Body of a right-angle fitting for two 25.4 x 22.2 mm tubes carrying acids and ultra-pure water. Lengths run outward along each leg from the face on which a signal hoop sits.

1. Each tube ends in a cuff 27.8 mm inside and 10 long. Its shoulder, 1.45 thick, seals on the body.
2. A loose ring presses the shoulder on with about 950 N. Its cone, 70° from the axis, is 27.6 wide at the mouth, which stands at 33.5 at first touch and 32.8 when tight.
3. The nut has a right-hand trapezoidal thread, 33.5 x 2, 30°, starting at 8.6 when tight.
4. The hoop is 42.5 outside and 1.8 thick. Two catches, 3 wide and 32.3 across, snap behind the thread and each move in 0.85. At right angles, two slots 3.3 wide and 38.3 across stop it turning.
5. Pressure is 7 bar cold, 2 bar at 150 °C.
6. 10,000 a year.

Hot acid and purity call for PFA, injection moulded. The mould parts in the plane of the legs, and a slide on each leg forms the bore and the whole nose, so no seam crosses a seal.

The nose is 27.5 mm, to enter the cuff, with a 20° lead-in and a 70° cone that matches the ring. The ring's cone first touches a shoulder 1.45 thick when the tip stands at 32.65, so that is the nose's length.

The bore is 22.2 at the ball-shaped corner and opens to 23.2 with draft. At 7 bar the nose's parallel part sees 0.7 x 11.6 / 2.17 = 3.7 MPa.

A 42.5 flange carries the hoop. The groove behind the thread is 30 in diameter, which leaves the catches 0.3 mm when pressed in. Two keys, 3 wide and 38 across, lie along the mould's pull. The flange faces are 25 from the corner, so that the flanges clear each other.

CAD program (FreeCAD, mm):

```python
"""Body. The legs run along +X and +Y from the origin, where their axes meet; the brief's lengths start 25 out, at the flange faces."""

from math import radians, sin, tan
import FreeCAD as App
import Part
from FreeCAD import Vector

CORE_DRAFT, DRAFT = 0.5, 1
CORE_SLOPE, SLOPE = tan(radians(CORE_DRAFT)), tan(radians(DRAFT))
FLARE_WALL = 1.45
SQUEEZE = 0.7  # the nut's travel from touching the flare to the first click, for about 950 N
TAKE_UP = 0.8  # its further travel for retightening, until the teeth stand on the click ring
CONE_ANGLE = 70  # of the two cones that hold the flare; blunt, so that they do not curl the nose in
CONE_SLOPE = tan(radians(CONE_ANGLE))
THREAD_D = 33.5
THREAD_DEPTH = 1.2
SHOULDER = 25  # corner to flange face
LEG_D, CROTCH_R = 31, 1  # slim enough for a mouldable wall at the corner
FLANGE_D, FLANGE_T, FLANGE_EDGE, FLANGE_DRAFT = 42.5, 2.5, 0.4, 2
BORE_D = 22.2  # the tube's bore, at the corner, where it is least
SEAT_D, SEAT_W, SEAT_R, KEY_W, KEY_SPAN = 30, 1.95, 0.3, 3, 38  # groove and two keys for the click ring
THREAD_END = 21.5
NOSE_D, NOSE_TIP_D, NOSE_R = 27.5, 23.8, 1  # for a cuff 10 long, hot-flared on a mandrel of 28
LEAD_D, LEAD_ANGLE = 26, 20  # leads in a cuff that has shrunk back
GATE_PAD_D, GATE_PAD_H = 9, 16.5  # low enough not to sink
PANEL_W, PANEL_RUN, PANEL_DEEP, PANEL_DRAFT = 11, 6.5, 3, 20
PANEL_HEIGHTS = (15.6, 15.8)
CLICK_T = 1.8
NUT_REACH = 47.5  # flange face to nut end, with the nut run right down
END_WALL = 5  # thin enough not to sink
GRIP_L = 10.5
GRIP_CONE_D = 27.6
GRIP_FLOAT = FLARE_WALL / sin(radians(CONE_ANGLE)) - SQUEEZE - TAKE_UP
NOSE_TIP = NUT_REACH - END_WALL - GRIP_L - GRIP_FLOAT + (GRIP_CONE_D - NOSE_TIP_D) / 2 / CONE_SLOPE
LEG_L = SHOULDER + NOSE_TIP
ORIGIN, X, Z = Vector(0, 0, 0), Vector(1, 0, 0), Vector(0, 0, 1)
MITRE = Vector(1, -1, 0)


def half_elbow(d, outline, fillets={}):
    """One leg along +X, with its half of the ball corner, up to the mitre.

    The outline runs on from the ball, in (radius, distance from the flange face).
    """
    tail, ball_end = Vector(-d / 2, 0, 0), Vector(0, -d / 2, 0)
    ball_middle = (tail + ball_end).normalize() * (d / 2)
    points = [ball_end] + [Vector(SHOULDER + z, -r, 0) for r, z in outline] + [tail]
    edges = [Part.Arc(tail, ball_middle, ball_end).toShape()]
    here = ball_end
    for i, corner in enumerate(outline, 1):
        point = points[i]
        if corner in fillets:
            radius = fillets[corner]
            back = (points[i - 1] - point).normalize()
            onward = (points[i + 1] - point).normalize()
            half_angle = back.getAngle(onward) / 2
            start = point + back * (radius / tan(half_angle))
            middle = point + (back + onward).normalize() * (radius / sin(half_angle) - radius)
            end = point + onward * (radius / tan(half_angle))
            edges.append(Part.LineSegment(here, start).toShape())
            edges.append(Part.Arc(start, middle, end).toShape())
            here = end
        else:
            edges.append(Part.LineSegment(here, point).toShape())
            here = point
    edges.append(Part.LineSegment(here, tail).toShape())
    leg = Part.Face(Part.Wire(edges)).revolve(ORIGIN, X, 360)

    size = 2 * LEG_L
    side = Part.makePolygon([Vector(-size, -size, -size), Vector(size, -size, -size),
                             Vector(size, size, -size), Vector(-size, -size, -size)])
    return leg.common(Part.Face(side).extrude(Vector(0, 0, 2 * size)))


def half_bore():
    return half_elbow(BORE_D, [(BORE_D / 2 + LEG_L * CORE_SLOPE, NOSE_TIP), (0, NOSE_TIP)])


def key_section(z):
    """The keys' section at a height z, drafted along the mould's pull."""
    x = CLICK_T - abs(z) * CORE_SLOPE
    y = KEY_W / 2 + (KEY_SPAN / 2 - abs(z)) * CORE_SLOPE
    return Part.makePolygon([Vector(SHOULDER - x, -y, z), Vector(SHOULDER + x, -y, z),
                             Vector(SHOULDER + x, y, z), Vector(SHOULDER - x, y, z),
                             Vector(SHOULDER - x, -y, z)])


def panel(height):
    """A marking panel along +Y, with its flat at the given height."""
    top, low = PANEL_W / 2, height - PANEL_DEEP
    foot = top + PANEL_DEEP * tan(radians(PANEL_DRAFT))
    section = Part.makePolygon([Vector(-foot, 0, low), Vector(foot, 0, low), Vector(top, 0, height),
                                Vector(-top, 0, height), Vector(-foot, 0, low)])
    middle = Part.Face(section).extrude(Vector(0, PANEL_RUN, 0))
    far_end = Part.makeCone(foot, top, PANEL_DEEP, Vector(0, PANEL_RUN, low), Z, 180)
    near_end = Part.makeCone(foot, top, PANEL_DEEP, Vector(0, 0, low), Z, 180).rotated(ORIGIN, Z, 180)
    return middle.fuse([far_end, near_end]).removeSplitter()


def solid_body():
    """The outside of the body."""
    seal_rim = (LEAD_D / 2, NOSE_TIP - (LEAD_D - NOSE_TIP_D) / 2 / CONE_SLOPE)
    nose_rim = (NOSE_D / 2, seal_rim[1] - (NOSE_D - LEAD_D) / 2 / tan(radians(LEAD_ANGLE)))
    nose_root = (NOSE_D / 2 + (nose_rim[1] - THREAD_END) * CORE_SLOPE, THREAD_END)
    seat_back, seat_front = (SEAT_D / 2, 0), (SEAT_D / 2, SEAT_W)
    crest, root = THREAD_D / 2, THREAD_D / 2 - THREAD_DEPTH
    flange_root = (LEG_D / 2, -FLANGE_T)
    flange_back = (FLANGE_D / 2, (FLANGE_D - LEG_D) / 2 * tan(radians(FLANGE_DRAFT)) - FLANGE_T)
    flange_front = (FLANGE_D / 2, (SEAT_D - FLANGE_D) / 2 * SLOPE)
    # Flange, ring groove, thread, and the flare nose for 25.4 x 22.2 tube
    outline = [flange_root, flange_back, flange_front, seat_back, seat_front,
               (crest, SEAT_W), (crest, THREAD_END - THREAD_DEPTH), (root, THREAD_END),
               nose_root, nose_rim, seal_rim, (NOSE_TIP_D / 2, NOSE_TIP), (0, NOSE_TIP)]
    fillets = {flange_root: FLANGE_EDGE, flange_back: FLANGE_EDGE, seat_back: SEAT_R, seat_front: SEAT_R,
               nose_root: NOSE_R, nose_rim: NOSE_R, seal_rim: NOSE_R}
    half = half_elbow(LEG_D, outline, fillets)
    # Keys, drafted along the mould's pull
    keys = [Part.makeLoft([key_section(0), key_section(end)], True, True)
            for end in (KEY_SPAN / 2, -KEY_SPAN / 2)]
    half = half.fuse(keys)
    body = half.fuse(half.mirror(ORIGIN, MITRE))
    # Flat marking panels on both sides
    panels = []
    for height, turn in zip(PANEL_HEIGHTS, (-90, 0)):
        upper = panel(height)
        lower = upper.mirror(ORIGIN, Z)
        panels += [upper.rotated(ORIGIN, Z, turn), lower.rotated(ORIGIN, Z, turn)]
    body = body.fuse(panels)
    # The crotch is the longest elliptical edge
    crotch = max((e for e in body.Edges if isinstance(e.Curve, Part.Ellipse)), key=lambda e: e.Length)
    body = body.makeFillet(CROTCH_R, [crotch])
    # Gate pad, from within the wall; its seam is turned clear of the edges of the ball
    pad = Part.makeCylinder(GATE_PAD_D / 2, GATE_PAD_H - BORE_D / 2, Vector(-BORE_D / 2, 0, 0), Vector(-1, 0, 0))
    return body.fuse(pad.rotated(ORIGIN, X, 45))


outside, bore = solid_body(), half_bore()
result = outside.cut([bore, bore.mirror(ORIGIN, MITRE)])
Part.show(result)
```
